This cover closes the gear side of a robot joint, steadies the output shaft and gear pins, and is one of the two faces to which a robot link bolts. Take x from the output axis and z from that mounting face, forward. The link uses M2.5 screws at x = -4 and 18, y = ±17.3, and at x = 45.3, y = ±11. A 12 mm bearing with 260 N on it fills z = -0.3 to 2.2 on an 8 mm journal, and a 7.96 mm spline passes out beyond it. Pins of 1.99, 2.49 and 1.99 mm end at z = 2.6, 2.6 and 2.4, at (20.7, 0), (12.08, -5.45) and (11.58, 4.14). Their gears reach z = 1.1, -0.4 and -2.2; the first is 15.9 mm across. A 4.5 mm motor pinion at x = 30.3 reaches z = 2.1. The housing's rim, 55.6 × 28.8 mm with a 1.1 mm wall, meets it at z = -4. Channels for two plugs cut through that wall from x = 22, to 37.4 at y > 0 and to 38.6 at y < 0. Inside the rim a motor seat, 24 mm across at x = 30.3, rises to z = -2.4. M2 screws come from behind at x = -9.1 and 38.8, y = ±10.9, and end at z = -0.3. Yearly need: 3,000.

Bearing, first gear and motor pinion all rise above the mounting face, so a flat plate cannot cover them. A panel raised 3.5 mm gives the height, on a flange of 1.8 mm.

It is milled from 6061-T6 and anodised. The bearing seat and the three pin holes are cut in one set-up from inside, so they keep their places to each other. The seat runs to z = 2.3, which leaves the shaft 0.1 mm of end float. The pin holes have 0.04 mm of play, so the cover slides on, and stay blind under a 0.5 mm skin.

1.8 mm would give an M2.5 screw four turns. Bosses make it 4 mm, nearly nine turns. The M2 threads are blind too and hold about 4 mm of screw, two diameters.

A 0.5 mm spigot enters the housing's rim with 0.05 mm a side. The pins have only 0.02 mm a side, so they, not the spigot, line up the two halves. Over the motor pinion the pocket goes to z = 2.6, 0.5 mm clear.

CAD program (build123d, mm):

```python
"""Front cover."""

import math
from collections import namedtuple
from build123d import *

NOSE, TAIL, HALF_WIDTH = -13, 48.1, 20.1
CORNER_X, CORNER_Y, CORNER_R = 7.5, 5.5, 1
FLANGE, FLANGE_CHAMFER = 1.8, 0.4
BOSS_HEIGHT, BOSS_WIDTH, EDGE_BREAK = 4, 5.2, 0.2
SIDE_HOLE_X, HOLE_PITCH, SIDE_HOLE_Y, TAIL_HOLE_X = -4, 22, 17.3, 45.3
MOUNT_THREAD, MOUNT_SINK = 2.5, 0.25  # M2.5
MOUNT_HOLES = [(x, side * y) for x, y in ((SIDE_HOLE_X, SIDE_HOLE_Y), (SIDE_HOLE_X + HOLE_PITCH, SIDE_HOLE_Y), (TAIL_HOLE_X, HOLE_PITCH / 2)) for side in (1, -1)]
INSIDE_R, BOSS_CORNER_R, BOSS_ROOT = 1.3, 1.55, 0.5  # milled inside corners; the blend at the foot of walls and bosses
PANEL_NOSE, PANEL_TAIL, PANEL_HALF, PANEL_R = -12.8, 42.2, 14.2, 1.6
PANEL_HEIGHT, PANEL_CHAMFER, PANEL_ROOT = 3.5, 1.5, 0.3
HORN_RECESS_D, HORN_RECESS_DEPTH, SHAFT_HOLE_D = 20.2, 0.3, 9
LABEL_X, LABEL_SIZE, LABEL_R, LABEL_DEPTH = 31.9, (11.4, 20.4), 3, 0.2
BODY_FRONT = -BOSS_HEIGHT
BODY_TAIL, BODY_HALF, BODY_R = 42.6, 14.4, 2
WALL, REBATE, SPIGOT_GAP = 1.1, 0.5, 0.05
INNER_HALF = BODY_HALF - WALL
CHANNEL_FROM, CHANNEL_TO = 22, {1: 37.4, -1: 38.6}  # the upper and the lower plug's channel, as deep as the wall
SCREW_NOSE_X, SCREW_TAIL_X, SCREW_Y = -9.1, 38.8, 10.9
CASE_SCREWS = [(x, side * SCREW_Y) for x in (SCREW_NOSE_X, SCREW_TAIL_X) for side in (1, -1)]
SCREW_D = 2
SCREW_PITCH = 0.4
CASE_THREAD_END, CASE_DRILL_END = 0.4, 1.4
COVER_POST_R = 2
CHAMBER_NOSE = -10.9
TIP_GAP, LEAD_IN = 0.25, 0.3
CEILING, END_FLOAT = -0.3, 0.1
COVER_MOTOR_HALF, WAIST_R = 12.25, 3
PINION_POCKET, PINION_POCKET_TOP = (24.5, 40, 8.4, 3.2), 2.6  # from x, to x, half width, corners
PIN_BOSS_R, PIN_HOLE_TOP = 2.4, 3
Gear = namedtuple("Gear", "module teeth shift")
MOTOR_PINION = Gear(0.3, 12, 0.5)
WHEELS = {1: Gear(0.3, 52, -0.5), 2: Gear(0.3, 52, -0.5), 3: Gear(0.3, 48, -0.25), 4: Gear(0.4, 35, -0.35)}
PINIONS = {1: Gear(0.3, 16, 0.5), 2: Gear(0.3, 16, 0.25), 3: Gear(0.4, 13, 0.35), 4: Gear(0.5, 13, 0.4)}
OUTPUT_WHEEL = Gear(0.5, 40, -0.4)
WHEEL_Z = {1: -0.3, 2: -2, 3: -4.5, 4: -9.2}  # the wheel's underside
WHEEL_WIDTH = {1: 1.2, 2: 1.4, 3: 2.1, 4: 4.2}
COLLAR = 0.2
AXLE_D, RUNNING_FIT = {1: 2, 2: 2.5, 3: 2, 4: 3}, 0.03  # the pins are ground 0.01 under size, so their holes have 0.04 of play
PIN_OF = {1: 1, 2: 2, 3: 3, 4: 2}
PIN_SINK = 0.15
PIN_3_BEARING = 93  # direction from pin 2 to pin 3
Bearing = namedtuple("Bearing", "bore outside width inner_land outer_land z")
FRONT_BEARING = Bearing(8, 12, 2.5, 9.2, 10.9, CEILING)  # MR128
FRONT_SEAT_TOP = FRONT_BEARING.z + FRONT_BEARING.width + END_FLOAT
BEARING_RELIEF = 0.2


def centres(pinion, wheel):
    return pinion.module * (pinion.teeth + wheel.teeth) / 2


def tip_d(gear):
    return gear.module * (gear.teeth + 2 + 2 * gear.shift)


def polar(radius, degrees, about=(0, 0)):
    return about[0] + radius * math.cos(math.radians(degrees)), about[1] + radius * math.sin(math.radians(degrees))


MOTOR_X = 30.3
PIN_1_X = MOTOR_X - centres(MOTOR_PINION, WHEELS[1])
SECOND_CENTRES, LAST_CENTRES = centres(PINIONS[1], WHEELS[2]), centres(PINIONS[4], OUTPUT_WHEEL)
PIN_2_BEARING = -math.degrees(math.acos((LAST_CENTRES**2 + PIN_1_X**2 - SECOND_CENTRES**2) / (2 * LAST_CENTRES * PIN_1_X)))
PIN_AT = {1: (PIN_1_X, 0), 2: polar(LAST_CENTRES, PIN_2_BEARING)}
PIN_AT[3] = polar(centres(PINIONS[2], WHEELS[3]), PIN_3_BEARING, PIN_AT[2])
GEAR_AT = {n: PIN_AT[pin] for n, pin in PIN_OF.items()}
GEAR_TOP = {n: WHEEL_Z[n] + WHEEL_WIDTH[n] + COLLAR for n in WHEELS}


def rounded(corners):
    """A face through corners (x, y, radius), each rounded by its own radius."""
    runs = []
    for before, (x, y, radius), after in zip([corners[-1], *corners], corners, [*corners[1:], corners[0]]):
        corner = Vector(x, y)
        back, on = ((Vector(*p[:2]) - corner).normalized() for p in (before, after))
        half = math.radians(back.get_angle(on)) / 2
        reach = radius / math.tan(half)
        runs.append((corner + back * reach, corner + (back + on).normalized() * (radius / math.sin(half) - radius), corner + on * reach))
    edges = []
    for (start, middle, end), following in zip(runs, [*runs[1:], runs[0]]):
        if start != end:
            edges.append(Edge.make_three_point_arc(start, middle, end))
        if end != following[0]:
            edges.append(Edge.make_line(end, following[0]))
    face = Face(Wire(edges))
    return face if face.normal_at().Z > 0 else -face


def flipped(corners):
    """The same corners on the other side of the centreline, in the order that closes an outline."""
    return [(x, -y, radius) for x, y, radius in reversed(corners) if y]


def symmetric(corners):
    return rounded(corners + flipped(corners))


def disc(at, diameter):
    return Face(Wire.make_circle(diameter / 2, Plane((*at, 0))))


def patch(x0, x1, y0, y1, radius=0):
    return rounded([(x0, y0, radius), (x1, y0, radius), (x1, y1, radius), (x0, y1, radius)])


def prism(outline, z0, z1, mode=Mode.ADD):
    """Extrudes an outline between two heights of the part that is being built."""
    return extrude(outline.moved(Pos(Z=z0)).faces(), z1 - z0, dir=(0, 0, 1), mode=mode)


def bore(places, diameter, z0, z1, sink=0, drilled=None):
    """Holes from the mouth at z0 to z1, with a lead-in; drilled: (core diameter, z) goes on to a drill's point."""
    way, radius = math.copysign(1, z1 - z0), diameter / 2
    wall = [(radius + sink, z0), (radius, z0 + way * sink)] if sink else [(radius, z0)]
    floor = [(drilled[0] / 2, z1), (drilled[0] / 2, drilled[1]), (0, drilled[1] + way * 0.3 * drilled[0])] if drilled else [(0, z1)]
    tool = Solid.revolve(Face(Wire.make_polygon([(r, 0, z) for r, z in [(0, z0), *wall, (radius, z1), *floor]])), 360, Axis.Z)
    with Locations(*places):
        add(tool, mode=Mode.SUBTRACT)


def edges_at(part, z):
    return part.edges().filter_by(Plane.XY).filter_by_position(Axis.Z, z - 0.001, z + 0.001)


def flange_outline(nose=NOSE):
    nose_y = HALF_WIDTH - CORNER_Y * (NOSE + CORNER_X - nose) / CORNER_X
    return symmetric([(nose, nose_y, CORNER_R), (NOSE + CORNER_X, HALF_WIDTH, CORNER_R), (TAIL - CORNER_X, HALF_WIDTH, CORNER_R), (TAIL, HALF_WIDTH - CORNER_Y, CORNER_R)])


def panel_outline():
    return patch(PANEL_NOSE, PANEL_TAIL, -PANEL_HALF, PANEL_HALF, PANEL_R)


def body_outline(inset=0):
    return patch(NOSE + inset, BODY_TAIL - inset, inset - BODY_HALF, BODY_HALF - inset, BODY_R - inset)


def seat_side(channel, corner=BODY_R):
    """One side of a cover's wall with its three bosses; channel: the corners beside the socket."""
    first, second, half, out, r = SIDE_HOLE_X, SIDE_HOLE_X + HOLE_PITCH, BOSS_WIDTH / 2, HALF_WIDTH + 2, BOSS_CORNER_R
    inner, outer = HOLE_PITCH / 2 - half, HOLE_PITCH / 2 + half
    return [
        (NOSE, BODY_HALF, BODY_R), (first - half, BODY_HALF, r), (first - half, out, 0), (first + half, out, 0), (first + half, BODY_HALF, r),
        (second - half, BODY_HALF, r), (second - half, out, 0), *channel,
        (BODY_TAIL - 1.4, BODY_HALF, corner), (BODY_TAIL - 0.4, outer, r), (TAIL + 2, outer, 0), (TAIL + 2, inner, 0), (BODY_TAIL, inner, r),
    ]


def front_wall_outline():
    """The wall and its bosses, which run on past the flange's edge."""
    x, r = SIDE_HOLE_X + HOLE_PITCH + BOSS_WIDTH / 2, BOSS_CORNER_R
    upper, lower = ([(x, HALF_WIDTH + 2, 0), (x, INNER_HALF, r), (end - 0.5, INNER_HALF, r), (end + 0.3, BODY_HALF, 0.5)] for end in CHANNEL_TO.values())
    return rounded(seat_side(upper) + flipped(seat_side(lower)))


def nose_corners(nose, half, post, radius):
    """A pocket's corners round the screw post at the nose."""
    return [(nose, SCREW_Y - post, radius), (SCREW_NOSE_X + post, SCREW_Y - post, post), (SCREW_NOSE_X + post, half, radius)]


def tail_corners(tail, half, post, radius):
    return [(SCREW_TAIL_X - post, half, radius), (SCREW_TAIL_X - post, SCREW_Y - post, post), (tail, SCREW_Y - post, radius)]


def wheel_room(n):
    return disc(GEAR_AT[n], tip_d(WHEELS[n]) + 2 * TIP_GAP)


def front_room_outline():
    x = SIDE_HOLE_X + HOLE_PITCH
    waist = [(x, INNER_HALF, WAIST_R), (x + WAIST_R, COVER_MOTOR_HALF, WAIST_R)]
    return symmetric(nose_corners(CHAMBER_NOSE, INNER_HALF, COVER_POST_R, INSIDE_R) + waist + tail_corners(BODY_TAIL - WALL, COVER_MOTOR_HALF, COVER_POST_R, INSIDE_R))


def front_spigot_outline():
    with BuildSketch(mode=Mode.PRIVATE) as spigot:
        add(body_outline(WALL + SPIGOT_GAP))
        add(front_room_outline(), mode=Mode.SUBTRACT)
        add(patch(SCREW_NOSE_X + COVER_POST_R, CHANNEL_FROM, -HALF_WIDTH, HALF_WIDTH), mode=Mode.SUBTRACT)
        add(patch(MOTOR_X, TAIL, COVER_POST_R - SCREW_Y, SCREW_Y - COVER_POST_R), mode=Mode.SUBTRACT)
    return spigot.sketch


def pin_boss_outline():
    """Holds pin 3 and keeps its gear down; hollowed for the two wheels that pass it."""
    with BuildSketch(mode=Mode.PRIVATE) as boss:
        add(disc(PIN_AT[3], 2 * PIN_BOSS_R))
        add([wheel_room(1), wheel_room(2)], mode=Mode.SUBTRACT)
    return boss.sketch.face()


def pinion_pocket_outline():
    x0, x1, half, radius = PINION_POCKET
    return patch(x0, x1, -half, half, radius)


def flange_with_panel(panel, face, way):
    """A cover's outside: the flange with its face at that height, and the raised panel, which rises that way."""
    top = face + way * PANEL_HEIGHT
    with BuildPart(mode=Mode.PRIVATE) as cover:
        prism(flange_outline(NOSE - 4), face - way * FLANGE, face)
        chamfer(edges_at(cover, face), FLANGE_CHAMFER)
        prism(panel, face, top)
        chamfer(edges_at(cover, top), EDGE_BREAK)
        fillet(cover.faces().filter_by(Plane.XY).filter_by_position(Axis.Z, face - 0.01, face + 0.01)[0].inner_wires()[0].edges(), PANEL_ROOT)
        prism(flange_outline(), face - way * FLANGE, top, Mode.INTERSECT)  # the nose is flush, without a chamfer
    with BuildPart(mode=Mode.PRIVATE) as bevel:
        prism(panel_outline(), top - way * (PANEL_CHAMFER + 0.1), top)
        waste = bevel.part
        chamfer(edges_at(bevel, top), PANEL_CHAMFER)
    return cover.part - (waste - bevel.part)


def wall_with_bosses(outline, z0, z1):
    """A cover's wall, blended into the flange at z0."""
    way = math.copysign(1, z1 - z0)
    with BuildPart(mode=Mode.PRIVATE) as wall:
        prism(patch(NOSE - 5, TAIL + 5, -HALF_WIDTH - 5, HALF_WIDTH + 5), z0 - way * BOSS_ROOT, z0)
        prism(outline, z0, z1)
        fillet(wall.faces().filter_by(Plane.XY).filter_by_position(Axis.Z, z0 - 0.01, z0 + 0.01)[0].inner_wires()[0].edges(), BOSS_ROOT)
        prism(flange_outline(), z0 - way * BOSS_ROOT, z1, Mode.INTERSECT)
        chamfer(edges_at(wall, z1), EDGE_BREAK)
    return wall.part


def label_outline(gap=0):
    x, y = (size / 2 - gap for size in LABEL_SIZE)
    return patch(LABEL_X - x, LABEL_X + x, -y, y, LABEL_R - gap)


bearing_top, recess = FRONT_SEAT_TOP, PANEL_HEIGHT - HORN_RECESS_DEPTH
with BuildPart() as cover:
    add(flange_with_panel(panel_outline(), 0, 1))
    add(wall_with_bosses(front_wall_outline(), -FLANGE, BODY_FRONT))
    for outline in (front_room_outline(), wheel_room(2)):
        prism(outline, BODY_FRONT, CEILING, Mode.SUBTRACT)
    prism(front_spigot_outline(), BODY_FRONT - REBATE, BODY_FRONT + EDGE_BREAK)
    prism(pin_boss_outline(), GEAR_TOP[3] + END_FLOAT, CEILING)
    prism(wheel_room(1), CEILING, GEAR_TOP[1] + END_FLOAT, Mode.SUBTRACT)
    prism(pinion_pocket_outline(), CEILING, PINION_POCKET_TOP, Mode.SUBTRACT)
    bore([(0, 0)], FRONT_BEARING.outside, CEILING, bearing_top, LEAD_IN)
    bore([(0, 0)], FRONT_BEARING.outer_land, bearing_top, bearing_top + BEARING_RELIEF)  # clears the inner ring
    bore([(0, 0)], SHAFT_HOLE_D, recess, bearing_top, EDGE_BREAK)
    bore([(0, 0)], HORN_RECESS_D, PANEL_HEIGHT, recess)
    prism(label_outline(), PANEL_HEIGHT - LABEL_DEPTH, PANEL_HEIGHT, Mode.SUBTRACT)
    for pin, at in PIN_AT.items():
        bore([at], AXLE_D[pin] + RUNNING_FIT, GEAR_TOP[pin] + END_FLOAT, PIN_HOLE_TOP, PIN_SINK)  # a sliding fit
    bore(CASE_SCREWS, SCREW_D, BODY_FRONT - REBATE, CASE_THREAD_END, EDGE_BREAK, (SCREW_D - SCREW_PITCH, CASE_DRILL_END))
    bore(MOUNT_HOLES, MOUNT_THREAD, 0, -FLANGE, MOUNT_SINK)
    bore(MOUNT_HOLES, MOUNT_THREAD, BODY_FRONT, -FLANGE, MOUNT_SINK)

result = cover.part
```
